The console's sloping lid is also its operator panel. Opening: 780 mm wide between two bars, at 33 degrees, with foam strips 5 mm thick on both sides.

Datum is the middle of the front edge of the lid's sloping part, top face, with any finger grip lying in front of it; measure up the slope. The hinge axis is at 328 mm, 5 mm above the top face. Three hinges, at 0 and ±302 mm across, have M5 holes 15 mm either side of their middles, 17 mm in front of the axis. Together they hold 6 N m at any angle. The frame's front bar supports the underside just behind datum. Fingers need something to lift.

It carries a touch screen, which needs a 132 x 80 mm opening and M4 studs at ±72 and ±40 mm, four 22 mm operators including a stop button, and an M4 earth stud. Expect pushes of 50 N, and resin on gloves. 40 a year.

The lid should stay up by hinge friction alone, which favours a light sheet. In 3 mm 5052 aluminium it weighs about 2 kg. With screen and buttons it needs about 4.4 N m when level, against 6 N m from the hinges. In steel of the same thickness the sheet alone would need nearly three times as much as in aluminium, and the lid would drop.

It is laser cut, 772 mm wide, which squeezes the 5 mm foam into 4 mm gaps. It runs 322 mm up the slope from datum. A further 16 mm in front is bent by 33 degrees, so it stands level before the frame as a finger grip; the flat blank is about 337 mm long.

A 50 N push at mid-length bends the sheet about 0.7 mm, even if only 300 mm of its width helps.

The screen sits in the middle, in a cut-out 1 mm larger than its body, with two operators on each side; the stop button is at the upper left. Edges are broken before powder coating, and the earth point is masked.

CAD program (CadQuery, mm):

```python
"""Lid."""

import math
import cadquery as cq

CLEAR = {3: 3.4, 4: 4.5, 5: 5.5, 6: 6.6, 8: 9}
PANEL_T = 3


def grid(xs, ys, z):
    return [(x, y, z) for x in xs for y in ys]


def both(size):
    return (-size, size)


SLOPE = 33
HINGE_X = (-302, 0, 302)
LEAF_SCREW = (15, 17)
LID_HALF, LID_GAP, LID_LONG, LID_LIP = 386, 6, 322, 16  # the lip stands level before the front bar, for the fingers
STOP_AT, START_AT, LAMP_AT, SELECTOR_AT, SCREEN_AT = (-195, 206, 0), (-195, 88, 0), (195, 136, 0), (195, 88, 0), (0, 166, 0)
LID_EARTH_AT = (STOP_AT[0] + 24, STOP_AT[1], 0)  # under the stop legend
OPERATOR_HOLE = 22.3
SCREEN_HOLE = (132, 80)
SCREEN_STUDS = grid(both(72), both(40), 0)


def moved(points, x=0, y=0, z=0):
    return [(a + x, b + y, c + z) for a, b, c in points]


def hinge_screws(y):
    return grid([x + side for x in HINGE_X for side in both(LEAF_SCREW[0])], [y], 0)


def lid_screws():
    return hinge_screws(LID_LONG + LID_GAP - LEAF_SCREW[1])


slope = math.radians(SLOPE)
lip = (-LID_LIP * math.cos(slope), LID_LIP * math.sin(slope) - PANEL_T)
lip_top = (lip[0] + PANEL_T * math.sin(slope), lip[1] + PANEL_T * math.cos(slope))
bend = (PANEL_T * math.tan(slope / 2), 0)

# the bent sheet; its inside radius is one thickness
lid = (
    cq.Workplane("YZ")
    .polyline([lip, (0, -PANEL_T), (LID_LONG, -PANEL_T), (LID_LONG, 0), bend, lip_top])
    .close()
    .extrude(LID_HALF, both=True)
)
lid = lid.edges("|X").edges(cq.selectors.NearestToPointSelector((0, 0, -PANEL_T))).fillet(2 * PANEL_T)
lid = lid.edges("|X").edges(cq.selectors.NearestToPointSelector((0, *bend))).fillet(PANEL_T)

# the four outer corners
lid = lid.edges("%LINE").filter(lambda e: e.Length() < PANEL_T + 0.01).fillet(4)

screen = cq.Sketch().rect(SCREEN_HOLE[0] + 1, SCREEN_HOLE[1] + 1).vertices().fillet(1)
lid = (
    lid.copyWorkplane(cq.Workplane("XY"))
    .pushPoints([LID_EARTH_AT])
    .hole(4, PANEL_T)
    .pushPoints([STOP_AT, START_AT, LAMP_AT, SELECTOR_AT])
    .hole(OPERATOR_HOLE, PANEL_T)
    .pushPoints([SCREEN_AT])
    .placeSketch(screen)
    .cutBlind(-PANEL_T)
    .pushPoints(moved(SCREEN_STUDS, *SCREEN_AT))
    .hole(CLEAR[4], PANEL_T)
    .pushPoints(lid_screws())
    .hole(CLEAR[5], PANEL_T)
)

result = lid
```
